- Carries a robot arm's first joint, and brings in its supply cable. 120 a year.
- Datum: the mounting face, z = 0, and the vertical axis; angles from the rear.
- Below: six M10 threads on a 214 mm circle, at 30° and every 60°. Two 8 mm dowels on that circle, at 60° and 240°, stand 9 mm proud.
- Above, at z = 90: the joint's output flange, with a 56 mm spigot 12 mm long. Eighteen M6 screws on 180 mm, one at 90°, reach 11 mm in; a 6 mm dowel at 100° reaches 8 mm in.
- Rear: an M25 x 1.5 cable socket, radial, at z = 38. Its flange seats 102 mm from the axis, and its leads go up through the middle.
- Load: 1,108 Nm tilting, 1,100 Nm twist.
- Indoors, visible, wiped down.

The wide base circle, smaller top and open middle for the leads suggest a hollow cone. I cast it in A356 in sand, since 120 a year pay for a pattern but not a die, and machine the faces and holes.

- **Flange:** 238 mm across and 12 mm thick. Each M10 screw sees 4 × 1,108 / (6 × 0.214) = 3.5 kN.
- **Scallops:** six 20 mm cuts let the M10 heads and their key down beside the cone. They leave nearly 6 mm of wall at the bottom.
- **Top:** 14 mm thick. The M6 threads are blind, 13 mm deep, and their drilled ends go deeper than the top. An 8 mm chamfer in the corner beneath keeps them in metal.
- **Dowels:** one hole and one radial slot, 8.02 mm wide, so both pins enter despite small errors in their distance.
- **Socket:** a 34 mm spot face gives its flange a flat seat on the cone.

The part in CadQuery (millimetres):

```python
"""Arm foot."""

from math import radians, tan
import cadquery as cq

PITCH = {3: 0.5, 4: 0.7, 5: 0.8, 6: 1, 8: 1.25, 10: 1.5, 12: 1.75, 16: 2}
TAP_DRILL = {3: 2.5, 4: 3.3, 5: 4.2, 6: 5, 8: 6.8, 10: 8.5, 12: 10.2, 16: 14}
CLEARANCE = {3: 3.4, 4: 4.5, 5: 5.5, 6: 6.6, 8: 9, 10: 11, 12: 13.5, 16: 18}
LEAD = 0.5  # lead-in chamfer
FOOT_H, FOOT_D, FOOT_FLANGE_T, FOOT_CONE, FOOT_ROOM, FOOT_CIRCLE = 90, 238, 12, (222, 204), (184, 174), 214
FOOT_CORNER = 8  # chamfer under its top, which takes the ends of the J1 output's threads
FOOT_SCALLOP_D, FOOT_SOCKET_Z, FOOT_SOCKET_X = 20, 38, 102
FOOT_SLOT_L, FOOT_SLOT_W, FOOT_SLOT_DEPTH = 10, 8.02, 10  # for the foot's second dowel
SOCKET_THREAD = 25
SOCKET_SEAT = 34

# the J1 output
BRANCH_T = 14
PILOT = 56
BLIND = 13  # depth of the output screws' threads
OUT_CIRCLE, OUT_THREAD, OUT_COUNT = 180, 6, 18  # output bolt circle, thread, count
OUT_FLANGE_T = 9
DOWEL_D = 6


def outline(*points):
    """The corners of a polygon; a third number chamfers that corner."""
    corners = []
    for before, point, after in zip(points[-1:] + points[:-1], points, points[1:] + points[:1]):
        here = cq.Vector(*point[:2])
        if len(point) > 2:
            corners += [here + (cq.Vector(*other[:2]) - here).normalized() * point[2] for other in (before, after)]
        else:
            corners.append(here)
    return corners


def turn(*points):
    """Revolves a half section of (radius, z) corners about z."""
    return cq.Workplane("XZ").polyline(outline(*points)).close().revolve(360, (0, 0, 0), (0, 1, 0))


def polar(circle, count, start=0, z=0):
    return cq.Workplane("XY", origin=(0, 0, z)).polarArray(circle / 2, start, 360, count)


def point(d):
    """Height of a drill's point."""
    return d / 2 / tan(radians(59))


def drilled(d, depth):
    """A blind hole that runs down from the origin and ends in the drill's point."""
    return turn((0, 0), (d / 2, 0), (d / 2, -depth), (0, -depth - point(d))).val()


def tapped(size, depth):
    """A blind thread, drilled three pitches deeper."""
    drill, end = TAP_DRILL[size], depth + 3 * PITCH[size]
    return turn((0, 0), (size / 2, 0), (size / 2, -depth), (drill / 2, -depth),
                (drill / 2, -end), (0, -end - point(drill))).val()


flange = FOOT_D / 2
foot = turn((FOOT_ROOM[0] / 2, 0), (flange, 0, LEAD), (flange, FOOT_FLANGE_T, 1), (FOOT_CONE[0] / 2, FOOT_FLANGE_T),
            (FOOT_CONE[1] / 2, FOOT_H, 1), (PILOT / 2, FOOT_H, LEAD),
            (PILOT / 2, FOOT_H - BRANCH_T), (FOOT_ROOM[1] / 2, FOOT_H - BRANCH_T, FOOT_CORNER))

# flange screws
foot = foot.cut(polar(FOOT_CIRCLE, 6, 30, FOOT_FLANGE_T - 1).circle(FOOT_SCALLOP_D / 2).extrude(FOOT_H - FOOT_FLANGE_T + 1))
foot = foot.cut(polar(FOOT_CIRCLE, 6, 30).circle(CLEARANCE[10] / 2).extrude(FOOT_H))

# one dowel stands in a hole, the other in a slot that points at it
centring = drilled(8, 11).rotate(cq.Vector(0, 0, 0), cq.Vector(1, 0, 0), 180)
foot = foot.cut(polar(FOOT_CIRCLE, 1, 60).eachpoint(lambda spot: centring.moved(spot), True))
foot = foot.cut(polar(FOOT_CIRCLE, 1, 240).slot2D(FOOT_SLOT_L, FOOT_SLOT_W).extrude(FOOT_SLOT_DEPTH))

# threads and dowel hole for the J1 output's flange
thread = tapped(OUT_THREAD, BLIND)
foot = foot.cut(polar(OUT_CIRCLE, OUT_COUNT, 90, FOOT_H).eachpoint(lambda spot: thread.moved(spot), True))
dowel = drilled(DOWEL_D, OUT_FLANGE_T + 1)
foot = foot.cut(polar(OUT_CIRCLE, 1, 90 + 180 / OUT_COUNT, FOOT_H).eachpoint(lambda spot: dowel.moved(spot), True))

# M25 x 1.5 for the arm's socket
socket = cq.Workplane("YZ", origin=(flange, 0, FOOT_SOCKET_Z))
foot = foot.cut(socket.circle(SOCKET_SEAT / 2).extrude(FOOT_SOCKET_X - flange))
foot = foot.cut(socket.circle(SOCKET_THREAD / 2).extrude(-35))

result = foot
```
